A mudguard over the front wheel of a 1/14 model excavator is a thin arched sheet, held near one end of its inner edge. Its outer edge needs a stiffening rim that also gives it a finished look.

- The guard is 1 mm mild steel, rolled to radii of 57.5 and 58.5 mm about the wheel's axis. It runs from 35 to 90 degrees above horizontal.
- The rim sits against the guard's flat outer edge and follows its full arc, flush with its outer surface.
- The tyre turns inside, 46 mm in radius, with its side face 0.5 mm beyond the guard's edge. Keep at least 5 mm from it radially, for stones and mud. The wheel doesn't steer.
- Wet soil, and knocks when the machine is carried.
- 240 a year.

The guard is flexible because 1 mm sheet has almost no depth at its free edge. A flat strip standing on edge there adds depth where it counts. I make the rim a ring sector from 54 to 58.5 mm radius, so it hangs 3.5 mm below the guard's underside and still clears the tyre by 8 mm.

It is laser-cut from 1.5 mm mild steel, the same metal as the guard, so the two weld readily and take one coat of paint. Being flat, it needs no bending: the laser cuts the arc directly. The outer radius and both end angles match the guard, so its edges locate it for welding. At 1.5 mm it is thicker than the sheet it stiffens, which gives the weld some metal to run into.

The part in FreeCAD (millimetres):

```python
"""Front mudguard lip."""

import math

import FreeCAD as App
import Part
from FreeCAD import Vector


def polar(r, angle):
    return Vector(r * math.cos(math.radians(angle)), r * math.sin(math.radians(angle)), 0)


BOX_T = 1.5
GUARD_R = 58
GUARD_T = 1
GUARD_LIP = 54
GUARD_START = 35
GUARD_ENDS = {"Rear": 145, "Front": 90}


def sector(inner, outer, first, last):
    middle = (first + last) / 2
    a, b, c = [polar(outer, angle) for angle in (first, middle, last)]
    d, e, f = [polar(inner, angle) for angle in (last, middle, first)]
    return Part.Face(Part.Wire([
        Part.Arc(a, b, c).toShape(),
        Part.LineSegment(c, d).toShape(),
        Part.Arc(d, e, f).toShape(),
        Part.LineSegment(f, a).toShape(),
    ]))


sketch = sector(GUARD_LIP, GUARD_R + GUARD_T / 2, GUARD_START, GUARD_ENDS["Front"])

result = sketch.extrude(Vector(0, 0, BOX_T))
Part.show(result)
```
